- Job: the outer body of a dip-in pH probe. It holds reference liquid round an inner tube and shows its level.
- Heights are from the probe's tip. The top rim is at 135 mm; a head grips the tube above 118.5 mm.
- Outside 12 mm, for holder holes of 12.2 mm and up.
- At 11.5 mm it is fused to a bulb with a 7.5 mm rim and to the inner tube. That tube is 5.4 mm, flares to 6.4 mm over its last 3 mm and enters from below.
- A 1.8 mm capillary hangs inside from 22 mm up, centred 3.85 mm off the axis.
- Three porous pins, 1 × 1.3 mm, must be covered at a 20 mm dip.
- Filling: 3 mm spout at 108 mm. The hollow stopper there is 3.9 mm outside and 2.2 mm inside, and grips 1 mm of wall.
- Load: 5 N sideways from 20 mm up.
- Water, ethanol, -10 to 100 °C.
- 6,000 a year.

The level must show and the bulb must fuse on, so this is clear soda-lime glass, necked on a glass lathe and annealed.

The wall is 1 mm, as the stopper needs. A 5 N push at 20 mm gives 5 MPa at the port, about 15 MPa at the hole's edge.

From 21 mm down, the outside curves in on a radius of about 21 mm to the 7.5 mm neck, with the wall kept even. The throat is 5.6 mm, which passes the 5.4 mm inner tube, and then opens to 6.4 mm to match its flare. A round trough leads into this joint, so no sharp notch is left where the two glasses meet.

The pin holes are 1.1 mm, leaving 0.1 mm for glaze. They stand square to the shoulder at 15.3 mm, 120° apart. The 3.5 mm port passes the spout and squeezes the stopper's 0.85 mm wall by 0.2 mm. All four holes are diamond-drilled. Drilling leaves small chips, from which 15 MPa could start a crack, so the port and the rims are then fire-polished, and the tube is annealed after that, before the bulb goes on.

CAD program (CadQuery, mm):

```python
"""Outer tube. Necked at the tip, with the fill port and the seats of the junctions."""

from math import asin, cos, sin, sqrt
import cadquery as cq

SHAFT_D = 12
TUBE_WALL, TUBE_TOP = 1, 135
SHOULDER_Z, NECK_D = 21, 7.5
BULB_L = 11.5
STEM_D = 5.4
FLARE_D, FLARE_L, THROAT_D, TROUGH_H = 6.4, 3, 5.6, 0.6
PORT_Z = 108
PORT_D = 3.5
JUNCTIONS = 3
JUNCTION_D = 1
JUNCTION_Z = 15.3
GLAZE = 0.1  # play of a junction in its hole
SHAFT_R, TUBE_BORE = SHAFT_D / 2, SHAFT_D - 2 * TUBE_WALL
THROAT_Z = BULB_L + FLARE_L * (FLARE_D - THROAT_D) / (FLARE_D - STEM_D)
SHOULDER_R = ((SHOULDER_Z - BULB_L) ** 2 + (SHAFT_R - NECK_D / 2) ** 2) / (SHAFT_D - NECK_D)
JUNCTION_TILT = asin((SHOULDER_Z - JUNCTION_Z) / SHOULDER_R)
JUNCTION_R = SHAFT_R - SHOULDER_R * (1 - cos(JUNCTION_TILT))
JUNCTION_PLANE = cq.Plane(
    origin=(JUNCTION_R, 0, JUNCTION_Z),
    xDir=(0, 1, 0),
    normal=(cos(JUNCTION_TILT), 0, -sin(JUNCTION_TILT)),
)


def neck_inside(profile):
    """The inside of the shoulder in (r, z), and the round trough in which it meets the stem."""
    r, drop = SHOULDER_R - TUBE_WALL, SHOULDER_Z - THROAT_Z - TROUGH_H
    wall_end = (TUBE_BORE / 2 - r + sqrt(r**2 - drop**2), SHOULDER_Z - drop)
    return (
        profile
        .tangentArcPoint(wall_end, relative=False)
        .tangentArcPoint((THROAT_D / 2, THROAT_Z), relative=False)
    )


profile = (
    cq.Workplane("XZ")
    .moveTo(SHAFT_R, SHOULDER_Z)
    .lineTo(SHAFT_R, TUBE_TOP)
    .lineTo(TUBE_BORE / 2, TUBE_TOP)
    .lineTo(TUBE_BORE / 2, SHOULDER_Z)
)
tube = (
    neck_inside(profile)
    .lineTo(FLARE_D / 2, BULB_L)
    .lineTo(NECK_D / 2, BULB_L)
    .threePointArc((JUNCTION_R, JUNCTION_Z), (SHAFT_R, SHOULDER_Z))
    .close()
    .revolve(360, (0, 0, 0), (0, 1, 0))
)

port = (
    cq.Workplane("XZ", origin=(0, -SHAFT_R, PORT_Z))
    .circle(PORT_D / 2)
    .extrude(2 * TUBE_WALL, both=True)
)
tube = tube.cut(port)

junction = (
    cq.Workplane(JUNCTION_PLANE)
    .circle((JUNCTION_D + GLAZE) / 2)
    .extrude(2 * TUBE_WALL, both=True)
)
for k in range(JUNCTIONS):
    tube = tube.cut(junction.rotate((0, 0, 0), (0, 0, 1), 90 + k * 360 / JUNCTIONS))

result = tube
```
